In a treadle-worked clutch, this part slides in a fixed hub and carries the turning output shaft. Positions are from its bearing face nearest the pulley.

- Hub: aluminium, 44 mm bore, from 1 to 54 mm. On the ball's side a slot, 15 mm wide narrowing to 12 mm, runs through its wall from the pulley end to 28 mm.
- Two 6202 bearings (35 outside, 11 wide) inside it, at 0 to 11 and 44 to 55 mm. Both must be held endways. The shaft's shoulder and nut clamp their inner rings against a 33 mm spacer, so neither can move outward alone.
- A 9.9 mm ball on the treadle lever enters from the side at 19 mm, its centre 19.5 mm from the axis. It pushes the part along and keeps it from turning.
- Stroke: 1 mm, up to 3 mm with wear.
- Endways force at the ball: 149 N to return, 990 N when the treadle is stamped on.
- Belt load on the hub: 464 N at the pulley end, 164 N at the other.
- Grease arrives through the hub at 29 mm.
- It must slide freely for years; 30,000 a year.

Free sliding decides this part: the return force is only 149 N, and it acts off the axis. With the belt's load, that presses the lands with about 800 N in all. At a friction of 0.19 it would stick, so it needs a fine surface and a store of grease.

I turn it from C45 tube, 55 mm long, and grind two 10 mm lands to 43.94 mm, which leaves 0.06 mm in the hub. Between them the outside is 0.4 mm lower on the radius. That waist holds the grease and stays under the inlet through the whole stroke.

The bore is one diameter from end to end, 34.99 mm, for a light press on both bearings. Grooves for standard 35 mm circlips lie just inside each bearing, so thrust either way meets a ring and no shoulder has to be bored. The wall is about 4.5 mm at the lands and 3 mm over the grooves. A 10 mm reamed cross hole takes the ball with 0.1 mm of play.

CAD program (CadQuery, mm):

```python
"""Sleeve."""

import cadquery as cq

B6202 = (15, 35, 11, 21.4)
TIGHT = 0.01
SLEEVE_AT = -87
SLEEVE_L = 55
SLEEVE_R = 22
SLEEVE_PLAY = 0.03
CIRCLIP_D = 37
CIRCLIP_SLOT = 1.6
LAND_L = 10
WAIST_DEEP = 0.4
WAIST_RAMP = 1.5
PIVOT_AT = -69.5
BALL_X = 1.5
BALL_D = 10

SLEEVE_OUT = [
    (SLEEVE_R - SLEEVE_PLAY - 0.8, 0),
    (SLEEVE_R - SLEEVE_PLAY, 0.8),
    (SLEEVE_R - SLEEVE_PLAY, SLEEVE_L - 0.8),
    (SLEEVE_R - SLEEVE_PLAY - 0.8, SLEEVE_L),
]
WAIST = [
    (SLEEVE_R - SLEEVE_PLAY, LAND_L),
    (SLEEVE_R - SLEEVE_PLAY - WAIST_DEEP, LAND_L + WAIST_RAMP),
    (SLEEVE_R - SLEEVE_PLAY - WAIST_DEEP, SLEEVE_L - LAND_L - WAIST_RAMP),
    (SLEEVE_R - SLEEVE_PLAY, SLEEVE_L - LAND_L),
]
SLEEVE_BORE = (B6202[1] - TIGHT) / 2
SLEEVE_IN = [
    (SLEEVE_BORE + 0.5, SLEEVE_L),
    (SLEEVE_BORE, SLEEVE_L - 0.5),
    (SLEEVE_BORE, 0.5),
    (SLEEVE_BORE + 0.5, 0),
]
SLEEVE_GROOVES = (B6202[2], SLEEVE_L - B6202[2] - CIRCLIP_SLOT)  # for DIN 472 35 x 1.5

sleeve = (
    cq.Workplane("XZ")
    .polyline(SLEEVE_OUT[:2] + WAIST + SLEEVE_OUT[2:] + SLEEVE_IN)
    .close()
    .revolve(360, (0, 0, 0), (0, 1, 0))
)

for z in SLEEVE_GROOVES:
    groove = cq.Workplane("XY", origin=(0, 0, z)).circle(CIRCLIP_D / 2).extrude(CIRCLIP_SLOT)
    sleeve = sleeve.cut(groove)

# ball hole, through the +x wall only
ball_hole = (
    cq.Workplane("YZ", origin=(0, 0, PIVOT_AT + BALL_X - SLEEVE_AT))
    .circle(BALL_D / 2)
    .extrude(SLEEVE_R + 1)
)

result = sleeve.cut(ball_hole)
```
